In a drone's outer-rotor motor the shaft hangs the stator on the spinning rotor cap and centres the propeller. Measured up from the lower bearing's lower face, two bearings of 15 mm bore lie at 0 to 7 and 24 to 31 mm. The aluminium cap has a 15 mm bore from 31 to 40.3 mm and above it a 17.2 mm counterbore up to the propeller's face at 42.6 mm; the propeller's hole is 10 mm, and nothing may stand above 50 mm. An M6 screw from below clamps a retainer and the inner rings against the cap with up to 5 kN. The propeller lifts with 160 N and tilts with 6.1 N m, at 4,440 rpm, in wet and chemicals. 15,000 a year.

Lift pulls the cap upward, so the shaft needs a head above it: 17 mm across and 1.5 mm thick, in the counterbore. It bears on 31 mm² outside the bore's chamfer. Clamp and lift together, 5.16 kN, give 167 MPa, which 6061-T6 or a like alloy stands.

The journal is 15 mm for both bearings. From 31 mm upward the shaft grows to 15.04 mm, so it slides through the bearings and presses only in the cap. Bending at the upper bearing is 6.1 N m over 331 mm³, or 18 MPa.

A 9.96 mm pilot centres the propeller and ends at 49.6 mm. The head lies 0.8 mm below the propeller's face, which makes room for a 0.8 mm fillet at the pilot's root.

The lower end stops 0.5 mm inside the bearing, so the retainer clamps the ring and not the shaft. Its M6 thread is 14.5 mm deep.

Stainless 420 resists the wet and hardens; it is turned, hardened and ground.

CAD program (OpenSCAD, mm):

```openscad
// Shaft; its origin is the middle of the lower end, 0.5 mm above the lower bearing's lower face.

$fn = 96;
eps = 0.01;

LEAD_IN = 0.4;
FIT = 0.04;  // play of a turned pilot, off the shaft
PRESS = 0.04;  // interference of a press fit, on the shaft
HEIGHT = 84.6;
HOUSING_H = 22;
BARREL_D = 39;
HALF_H = HOUSING_H / 2;
BARREL_R = BARREL_D / 2;
RIB_H = 1.5;
GROOVE_W = 1.2;
BAND_H = 3 * RIB_H + 2 * GROOVE_W;
INLET_H = 1.6;
RUNNING_GAP = 1;
RING_H = 22.3;
SHAFT_D = 15;
BEARING_W = 7;
LOWER_BEARING_Z = 4.5;
BEARING_SPAN = 24;
SHAFT_SHORT = 0.5;
SHAFT_THREAD = 14.5;
PROP_PILOT_D = 10;
PROP_PLATE_T = 3;
HEAD_D = 17;
HEAD_H = 1.5;
HEAD_SEAT = 2.3;
PILOT_FILLET = 0.8;
RING_Z = INLET_H + BAND_H + RUNNING_GAP;
UPPER_BEARING_Z = LOWER_BEARING_Z + BEARING_SPAN;
TUBE_H = UPPER_BEARING_Z + BEARING_W;
ARM_Z = BARREL_R;
DECK_Z = ARM_Z + HALF_H;
CAP_Z = DECK_Z + RING_Z + RING_H;
PROP_Z = HEIGHT - 4 - PROP_PLATE_T;  // the propeller's face; a 3 mm clamping plate and 4 mm screw heads are allowed for above it
SHAFT_Z = DECK_Z + LOWER_BEARING_Z + SHAFT_SHORT;
CAP_CEILING = DECK_Z + TUBE_H - CAP_Z;
SHAFT_SEAT_Z = CAP_Z + CAP_CEILING - SHAFT_Z;
SHAFT_HEAD_Z = PROP_Z - HEAD_SEAT - SHAFT_Z;
SHAFT_L = HEIGHT - SHAFT_Z;


// Journal, press seat, head and the propeller's pilot.
module shaft_outline() {
    journal = SHAFT_D / 2;
    seat = (SHAFT_D + PRESS) / 2;
    pilot = (PROP_PILOT_D - FIT) / 2;
    top = SHAFT_HEAD_Z + HEAD_H;
    polygon([
        [0, 0],
        [journal - LEAD_IN, 0],
        [journal, LEAD_IN],
        [journal, SHAFT_SEAT_Z],
        [seat, SHAFT_SEAT_Z + 0.5],
        [seat, SHAFT_HEAD_Z],
        [HEAD_D / 2, SHAFT_HEAD_Z],
        [HEAD_D / 2, top],
        // fillet between the head and the pilot
        for (a = [270 : -7.5 : 180])
            [pilot + PILOT_FILLET * (1 + cos(a)), top + PILOT_FILLET * (1 + sin(a))],
        [pilot, SHAFT_L - 2 * LEAD_IN],
        [pilot - 2 * LEAD_IN, SHAFT_L],
        [0, SHAFT_L]
    ]);
}


module shaft() {
    difference() {
        rotate_extrude() shaft_outline();
        translate([0, 0, -eps]) cylinder(d = 6, h = SHAFT_THREAD + eps);
    }
}

shaft();
```
